An action camera of up to 160 g rides above the nose of a racing quadcopter on a soft rubbery mount, which needs a stiff support under its 4 mm base. Four M3 screws hold the stack together at (±14, -78) and (±15, -28.5), measured from the frame's centre with y toward the tail, each standing on a spacer 7.5 mm wide; the mount's base is 28 mm across at its narrowest, and the camera loads it with about 10 N in a hard pull-up. A second camera looks out just below, and when tilted 45° up the centre of its lens face is at y = -81, 6 mm under this part, so the middle of the front edge has to stay back. Light weight matters, and 3,000 are needed yearly.

The soft base can't span the 49.5 mm between front and rear screws by itself. A plate routed from 2 mm phenolic laminate carries it.

Most of the middle does no work, so a window 18 x 35 mm takes it out. That leaves a strip 6.5 mm wide on each side, and the mount's base overlaps each strip by 5 mm at its narrowest place. With the whole load at mid-span, 10 × 49.5 / 4 = 124 N mm over two strips, 13 × 2² / 6 = 8.7 mm³, gives 14 MPa. The laminate bears that with a wide margin.

Two horns reach forward to the front screws. Between them the edge is cut back to y = -74. At 45° its lower corner then lies just behind the plane of the lens face, and its upper corner 1 mm ahead of it. The rear corners spread to give the spacers a full seat.

CAD program (CadQuery, mm):

```python
"""Mount plate."""

import math
import cadquery as cq

TOP_T = 2
M3_CLEAR = 3.2
POST_X, POST_Y, TAIL_Y = 15, 28.5, 78
CAGE_X = 14
CAGE_TOP_Y = -78
POSTS_AT = [(a * POST_X, y) for y in (-POST_Y, POST_Y, TAIL_Y) for a in (1, -1)]
MOUNT_AT = [(CAGE_X, CAGE_TOP_Y), (-CAGE_X, CAGE_TOP_Y)] + POSTS_AT[:2]
MOUNT_NOSE = [(5, -74, 9), (10, -77.5, 4), (11, -82.3, 2.8), (18.3, -82.3, 4)]
MOUNT_TAIL = [(19.3, -30, 4), (19.3, -24.2, 3.5), (12.5, -24.2, 5), (6, -29, 14)]
MOUNT_PLATE_HALF = [*MOUNT_NOSE, (17.5, -74, 8), (15.5, -66, 30), (15.5, -40, 20), *MOUNT_TAIL]
MOUNT_PLATE_WINDOW = [(-9, -69, 4), (9, -69, 4), (9, -34, 4), (-9, -34, 4)]


def outline(corners):
    """A closed wire from corners (x, y, radius), each rounded by a true arc."""
    ends = []
    for before, (x, y, radius), after in zip(corners[-1:] + corners[:-1], corners, corners[1:] + corners[:1]):
        corner = cq.Vector(x, y)
        a, b = ((cq.Vector(*p[:2]) - corner).normalized() for p in (before, after))
        half = math.acos(max(-1, min(1, a.dot(b)))) / 2
        reach = radius / math.tan(half)
        crown = corner + (a + b).normalized() * (radius / math.sin(half) - radius)
        ends.append((corner + a * reach, crown, corner + b * reach))
    first = ends[0]
    wire = cq.Workplane("XY").moveTo(first[0].x, first[0].y).threePointArc(first[1], first[2])
    for start, crown, end in ends[1:]:
        wire = wire.lineTo(start.x, start.y).threePointArc(crown, end)
    return wire.close()


def mirrored(corners):
    return [(-x, y, r) for x, y, r in reversed(corners)]


def whole(half):
    return outline(half + mirrored(half))


plate = (
    whole(MOUNT_PLATE_HALF)
    .extrude(TOP_T)
    .cut(outline(MOUNT_PLATE_WINDOW).extrude(TOP_T))
    .faces(">Z")
    .workplane(origin=(0, 0, 0))
    .pushPoints(MOUNT_AT)
    .hole(M3_CLEAR)
)

result = plate
```
